Diesel, oil and rain water drip from an outdoor generator set, and a tray between the two rails of its skid has to catch them until the next service; we need one a set, 200 a year. Measured from the skid's underside and left end, the rails' webs face each other 980 mm apart and are flat from 31 mm upward, but curve outward below that; the end plates' inner faces stand at 5 and 3,165 mm, and the fuel tank, 940 mm wide and midway between the webs, reaches from 730 to 3,110 mm with its floor at 25 mm. Two outlet bosses, 36 mm across and threaded M22 for a screw plug, sit under the tray on its centreline at 45 and 3,125 mm; the tray itself must stay above the skid's underside, carries only what it catches, and must run dry through the bosses.

What is wanted is a tight trough that empties completely. I fold it from one laser-cut sheet of 2 mm S235, so the floor has no seam, and the steel can be welded to the skid and powder coated with it.

The tray is 980 mm wide outside and 3,160 mm long. Its rims lie against the rails' webs, and the end plates close its open ends.

The rims are 55 mm high. At the right end, the tray's lower one, its underside is 2 mm above the skid's, and the rims overlap the flat part of the webs by 2 + 55 - 31 = 26 mm, which gives the seam weld a face to run on. A rim under 29 mm would end beside the curve. At that end the floor's upper face lies 21 mm below the tank.

The two outlets are 24 mm holes, which clear the M22 threads. They are in the floor, because an outlet in a rim would leave a pool below it.

The tray is welded in with a fall: its left end, with the boss under it, sits 20 mm higher than its right end, and I ask the skid's designer to show that on the weld drawing. The floor sags about 2 mm in the middle under its own weight, while both outlets sit beside the end plates, where it cannot sag; in a level tray some 3 L would stay behind. The sag would also use up the 2 mm by which a level tray's underside stays above the skid's: 2 - 2 = 0 mm would be left in the middle. The fall of 20 / 3,160 = 0.6% is more than the sag's own slope, at most 0.5% near the low end, so everything runs to the outlet at 3,125 mm, and no part of the underside hangs lower than the right end, 2 mm above the skid's. Under the tank's left end 21 - 20 x 2,435 / 3,160 = 5.6 mm of the gap remain.

The part in CadQuery (millimetres):

```python
"""Drip tray. x from the skid's left end, z from the tray's own underside.

It is welded in with a fall: its underside lies 22 mm above the skid's at the left end, and 2 mm at the right.
"""

import cadquery as cq

SKID_L = 3170
SKID_T = 5
RAIL_WEB = 490
TRAY_T = 2
TRAY_RIM = 55
TRAY_BEND = 4
TRAY_DRAINS = [(x, 0) for x in (45, SKID_L - 45)]  # in its floor, one near each end
BOSS_THREAD = 22

length = SKID_L - 2 * SKID_T

inside = (
    cq.Workplane("XY", origin=(SKID_T, 0, TRAY_T))
    .box(length, 2 * (RAIL_WEB - TRAY_T), TRAY_RIM, centered=(False, True, False))
    .edges("|X and <Z")
    .fillet(TRAY_BEND)
)

drains = (
    cq.Workplane("XY")
    .pushPoints(TRAY_DRAINS)
    .circle((BOSS_THREAD + 2) / 2)
    .extrude(TRAY_T)
)

# its rims are seam-welded to the rails' webs
tray = (
    cq.Workplane("XY", origin=(SKID_T, 0, 0))
    .box(length, 2 * RAIL_WEB, TRAY_RIM, centered=(False, True, False))
    .edges("|X and <Z")
    .fillet(TRAY_BEND + TRAY_T)
    .cut(inside)
    .cut(drains)
)

result = tray
```
